Three small motors in a robot vacuum, two for the wheels and one for the roller, should share one pinion. That makes 300,000 a year.

The shaft is 2.3 mm thick and knurled at its end; take that end as datum. On the wheel motors the mating gear has 54 teeth, sits 17 mm from the shaft and spans 1 to 4 mm from the datum. On the roller motor it has 72 teeth at 21.5 mm and spans 0 to 3 mm. Both are acetal, module 0.5, 20 degrees, with a profile shift of -0.3. The gear case's floor is 4.8 mm from the datum.

Speed is up to 9,500 rpm. A jammed roller asks for 0.02 N m. The pinion must not slip or work loose, and it runs in grease.

Both centre distances lead to the same count: 2 x 17 / 0.5 − 54 = 14 teeth, and 2 x 21.5 / 0.5 − 72 = 14. Below 17 teeth a standard profile is undercut at the root. A shift of +0.3 avoids that and balances the gears' −0.3, so the centres stay as they are.

At 0.02 N m the tooth force is 0.02 / 0.0035 = 6 N, on 3 mm of common face. Strength isn't the problem; the grip on the shaft is. Brass holds a press fit where plastic would creep, so the bore is 2.28 mm for the 2.3 mm knurl, with almost 1.9 mm of metal between bore and tooth root.

A length of 4.5 mm covers both gear positions when the pinion is pressed flush with the shaft's end, and stays 0.3 mm off the case. The blank is turned and bored from free-cutting bar, then hobbed on its bore so that the teeth run true.

The part in CadQuery (millimetres):

```python
"""Pinion."""

from math import acos, cos, degrees, pi, radians, sin, tan
import cadquery as cq

WHEEL_STAGES = ((0.5, 14, 54), (0.6, 14, 52), (0.8, 12, 46))  # module, pinion, wheel
SHIFT, BACKLASH = 0.3, 0.12  # profile shift and backlash, in modules
PINION_L = 4.5
PINION_BORE = 2.28


def polar(radius, angle):
    return radius * cos(radians(angle)), radius * sin(radians(angle))


def teeth(module, count, shift=0):
    """An involute spur gear of 20 degrees, with a tooth on +x and its root below the base circle."""
    pitch_r, angle = module * count / 2, radians(20)
    base_r, root_r, tip_r = pitch_r * cos(angle), pitch_r - module * (1.25 - shift), pitch_r + module * (1 + shift)
    middle_r = (base_r + tip_r) / 2

    def involute(radius):
        return tan(acos(base_r / radius)) - acos(base_r / radius)

    def half(radius):
        return degrees((pi / 2 + 2 * shift * tan(angle) - BACKLASH) / count + involute(pitch_r) - involute(radius))

    foot = half(base_r)
    outline = cq.Workplane("XY").moveTo(*polar(root_r, foot - 360 / count))
    for k in range(count):
        middle = k * 360 / count
        outline = (
            outline.lineTo(*polar(root_r, middle - foot))
            .lineTo(*polar(base_r, middle - foot))
            .threePointArc(polar(middle_r, middle - half(middle_r)), polar(tip_r, middle - half(tip_r)))
            .lineTo(*polar(tip_r, middle + half(tip_r)))
            .threePointArc(polar(middle_r, middle + half(middle_r)), polar(base_r, middle + foot))
            .lineTo(*polar(root_r, middle + foot))
        )
    return outline.close()


module, count, _ = WHEEL_STAGES[0]
pinion = (
    teeth(module, count, SHIFT)
    .extrude(PINION_L)
    .faces(">Z")
    .workplane(origin=(0, 0, PINION_L))
    .hole(PINION_BORE)
)

result = pinion
```
